A mower's battery is changed from below through an opening in the tail. This is the door that closes it and carries the pack.

1. Datum: the tub's flat underside, below the battery's middle; x across, y rearward, in mm.
2. The opening is 72.3 x 120.3. The pack stands on the door: 1.45 kg, or 14 N, and three times that over bumps.
3. Bosses for thread-forming 3.5 mm screws lie at x ±24, y −69 and 70, and at x ±44.5, y −25 and 36.
4. A flat rubber gasket, 2 thick, 72.5 x 120.5 inside and 77.5 x 125.5 outside, must be squeezed by a fifth and stay put.
5. A moulding stub up to 0.6 high and 7 across stands on the underside at (0, −67.5).
6. It may hang 12 below the datum.
7. Hose water and wet grass; 50,000 a year.

Three times the pack's weight is only 43 N, so stiffness on the gasket matters more than strength. The door is a 4 mm plate of PC-ABS, injection moulded, with five lengthwise ribs that stand 4 mm below it. In all it hangs 8 mm down.

A groove 1.6 mm deep takes the 2 mm gasket and squeezes it by 0.4 mm, the fifth that is asked for. At 3.8 mm it is wider than the gasket's 2.5 mm, so the rubber has room to spread.

Four of the eight screws lie outside the plate's long edges. Ears reach out to them and keep those edges on the gasket, where a plain door would bow between its ends. A dimple 0.8 mm deep clears the moulding stub, which would otherwise hold the front edge off its seat. The mould parts at the sealing face and needs no slides.

CAD program (FreeCAD, mm):

```python
"""Battery hatch. Ribbed door under the tail, with ears that keep its long sides on the gasket; the battery stands on it, and a dimple clears the stub of the chassis' sprue.

Drawn in its place in the mower, with z up: the brief's datum lies at (0, 416, 63)."""

import math
import FreeCAD as App
import Part
from FreeCAD import Vector

MEDIUM = 3.5  # thread-forming screws
CLEAR = {MEDIUM: 4}
FLOOR_Z = 63
BATTERY = (70, 118, 80)
BATTERY_Y = 416
HATCH_SCREWS, HATCH_PLAN, SPRUE_Y = [(24, 347), (44.5, 391), (44.5, 452), (24, 486)], (40, 341, 492), 348.5


def rise(degrees):
    return math.tan(math.radians(degrees))


def pairs(spots):
    """Each spot and its twin on the other side."""
    return [(side * x, y) for x, y in spots for side in (1, -1)]


def outline(plan, inset=0.0, z=0.0):
    """A closed wire round an oblong (x0, x1, y0, y1, radius), moved inward by inset."""
    x0, x1, y0, y1, r = plan
    x0, x1, y0, y1 = x0 + inset, x1 - inset, y0 + inset, y1 - inset
    if not r:
        return Part.makePolygon([Vector(x1, y0, z), Vector(x1, y1, z), Vector(x0, y1, z), Vector(x0, y0, z), Vector(x1, y0, z)])
    r -= inset
    centres = [(x1 - r, y0 + r), (x1 - r, y1 - r), (x0 + r, y1 - r), (x0 + r, y0 + r)]
    bends = []
    for k, (x, y) in enumerate(centres):
        angles = [math.radians(90 * k + a) for a in (-90, -45, 0)]
        bends.append([Vector(x + r * math.cos(a), y + r * math.sin(a), z) for a in angles])
    edges = []
    for bend, following in zip(bends, bends[1:] + bends[:1]):
        edges.append(Part.Arc(*bend).toShape())
        edges.append(Part.LineSegment(bend[2], following[0]).toShape())
    return Part.Wire(edges)


def prism(plan, z0, z1, draft=1.0):
    """An outline drawn at z0 and extruded to z1; it narrows on the way by the draft, or widens if that is negative."""
    if not draft:
        return Part.Face(outline(plan, z=z0)).extrude(Vector(0, 0, z1 - z0))
    return Part.makeLoft([outline(plan, z=z0), outline(plan, abs(z1 - z0) * rise(draft), z1)], True, True)


def post(x, y, root, tip, d, draft=1.0):
    """An upright core pin, d across at its tip and thicker at its root."""
    return Part.makeCone(d / 2 + (tip - root) * rise(draft), d / 2, tip - root, Vector(x, y, root))


def drilled(x, y, top, bottom, d):
    return Part.makeCylinder(d / 2, top - bottom, Vector(x, y, bottom))


def rib(x, y0, y1, root, tip, thick=1.6, draft=0.7):
    """An upright rib along y, thick at its tip."""
    return prism((x - thick / 2, x + thick / 2, y0, y1, 0), tip, root, draft=-draft)


def twins(*shapes):
    """Features of the left side, and their mirror images."""
    return [*shapes, *[shape.mirror(Vector(0, 0, 0), Vector(1, 0, 0)) for shape in shapes]]


def hatch_seal_plan(gap=0.0):
    x, y = BATTERY[0] / 2 + 1.4, BATTERY[1] / 2 + 1.4
    return -x - gap, x + gap, BATTERY_Y - y - gap, BATTERY_Y + y + gap, 4 + gap


half, front, rear = HATCH_PLAN
hatch = prism((-half - 0.4, half + 0.4, front, rear, 6), FLOOR_Z, FLOOR_Z - 4, draft=2)
ears = twins(*[prism((half - 4, x + 5.5, y - 5.5, y + 5.5, 4), FLOOR_Z, FLOOR_Z - 4, draft=2) for x, y in HATCH_SCREWS if x > half])
ribs = [rib(x, front + 14, rear - 14, FLOOR_Z - 3, FLOOR_Z - 8, 2, 2) for x in range(-30, 31, 15)]
hatch = hatch.multiFuse(ears + ribs).removeSplitter()

groove = prism(hatch_seal_plan(3), FLOOR_Z, FLOOR_Z - 1.6, draft=0).cut(prism(hatch_seal_plan(-0.8), FLOOR_Z, FLOOR_Z - 1.6, draft=0))
hatch = hatch.cut(groove)
for x, y in pairs(HATCH_SCREWS):
    hatch = hatch.cut(post(x, y, FLOOR_Z - 5, FLOOR_Z + 1, CLEAR[MEDIUM], 0.6))
hatch = hatch.cut(drilled(0, SPRUE_Y, FLOOR_Z, FLOOR_Z - 0.8, 7.4))

result = hatch
Part.show(result)
```
